- What it does: an action camera stands on it, and a motor tilts it to keep the picture level.
- Datum: the mounting end, x along the camera's width, z = 0 at the camera's underside.
- Camera: 59 wide, 21 deep, 41 mm high, 80 g, from x = 4 to 63, centred on y = 0.
- A flat foot, 24 mm wide, meets the end at x = 0. Two M2 screws enter at y = ±8, z = -2: 4 mm deep at y = -8, and 3.7 mm at y = 8, where a wire clip lies under the head. There is no support at the other end.
- A strap 20 mm wide and 1 mm thick passes up and down through it, centred near x = 27, and holds the camera. On the +y side it lies double.
- A sensor board, 16 × 20 mm, is stuck underneath near the mounting end, from x = 1.5 to 17.5.
- Load: a thumb, 20 N down at x = 33.5.
- Light weight matters. 3,000 a year, used outdoors in the dry.

This is a cantilever loaded by a thumb. At the root, 20 × 33.5 = 670 N·mm tips the end on its lower edge, 2 mm from the screws, so each M2 carries 168 N. A 4 mm plate leaves 1 mm of metal each side of those threads.

I rout it from 6061 plate, 63.5 × 29 mm, and tap the end in a jig. A centre slot 10.5 mm wide and 50.5 mm long takes out about 5.5 g. Two slots of 26 × 2.5 mm pass the strap. The sensor board lies between them underneath, up to x = 17.5, where the strap would cross. That leaves 20.5 mm for a 20 mm strap, so it has next to no room to slide along the camera.

The strap slots are 23.5 mm between centres, so they begin 10.5 mm from the centre line, just where the camera's sides are, and the strap comes up beside the camera. A tray 24 mm wide all along has room for only 18.5 mm between centres. The slots would then end at the camera's sides, and the camera would stand on the strap, 1 mm up on one side and 2 mm on the other. So the tray widens to 29 mm along the slots to keep its outer bars, which adds 1.6 g.

Where all three slots run side by side, 13.5 mm of width remains. The moment there is about 405 N·mm, which gives 11 MPa. The solid 8 mm at the root holds the threads. The outer bars beside the strap slots are 1.5 mm wide and are the first thing a knock would bend.

The model, in CadQuery:

```python
"""Tray. The camera stands on z = 0; the root is x = 0."""

import cadquery as cq

ARM_T = 4
FOOT_W = 24
FOOT_PITCH = 16
TRAY_L, TRAY_R = 63.5, 4
TRAY_SLOT, TRAY_SLOT_W = (8, 58.5), 10.5
STRAP_SLOT, STRAP_SLOT_W, STRAP_SLOT_PITCH = (12, 38), 2.5, 23.5  # they begin at the camera's sides
WIDE, WIDE_W, WIDE_R = (10.5, 39.5), 29, 1  # keeps 1.5 of metal round the strap slots
M2 = (2, 0.4, 2.2, 0)
EDGE_TAP = 4.8
EDGE_DRILL = 6
FOOT_HOLES = (-FOOT_PITCH / 2, FOOT_PITCH / 2)


def tapped_hole(screw, tap, drill):
    """The room of a blind tapped hole that runs down from z = 0."""
    core = screw[0] - screw[1]
    return (
        cq.Workplane("XZ")
        .polyline([(0, 0), (0, -drill - 0.3 * core), (core / 2, -drill), (core / 2, -tap), (screw[0] / 2, -tap), (screw[0] / 2, 0)])
        .close()
        .revolve(360, (0, 0), (0, 1))
    )


hole = tapped_hole(M2, EDGE_TAP, EDGE_DRILL).rotate((0, 0, 0), (0, 1, 0), -90)
wide = cq.Workplane("XY").center(sum(WIDE) / 2, 0).rect(WIDE[1] - WIDE[0], WIDE_W).extrude(-ARM_T)
tray = (
    cq.Workplane("XY")
    .center(TRAY_L / 2, 0)
    .rect(TRAY_L, FOOT_W)
    .extrude(-ARM_T)
    .union(wide)
    .edges("|Z")
    .filter(lambda e: WIDE[0] - 0.01 < e.Center().x < WIDE[1] + 0.01)
    .fillet(WIDE_R)
    .faces(">X")
    .edges("|Z")
    .fillet(TRAY_R)
    .copyWorkplane(cq.Workplane("XY"))
    .pushPoints([(sum(TRAY_SLOT) / 2, 0)])
    .slot2D(TRAY_SLOT[1] - TRAY_SLOT[0], TRAY_SLOT_W)
    .cutBlind(-ARM_T)
    .copyWorkplane(cq.Workplane("XY"))
    .pushPoints([(sum(STRAP_SLOT) / 2, y) for y in (-STRAP_SLOT_PITCH / 2, STRAP_SLOT_PITCH / 2)])
    .slot2D(STRAP_SLOT[1] - STRAP_SLOT[0], STRAP_SLOT_W)
    .cutBlind(-ARM_T)
)
for y in FOOT_HOLES:
    tray = tray.cut(hole.translate((0, y, -ARM_T / 2)))

result = tray
```
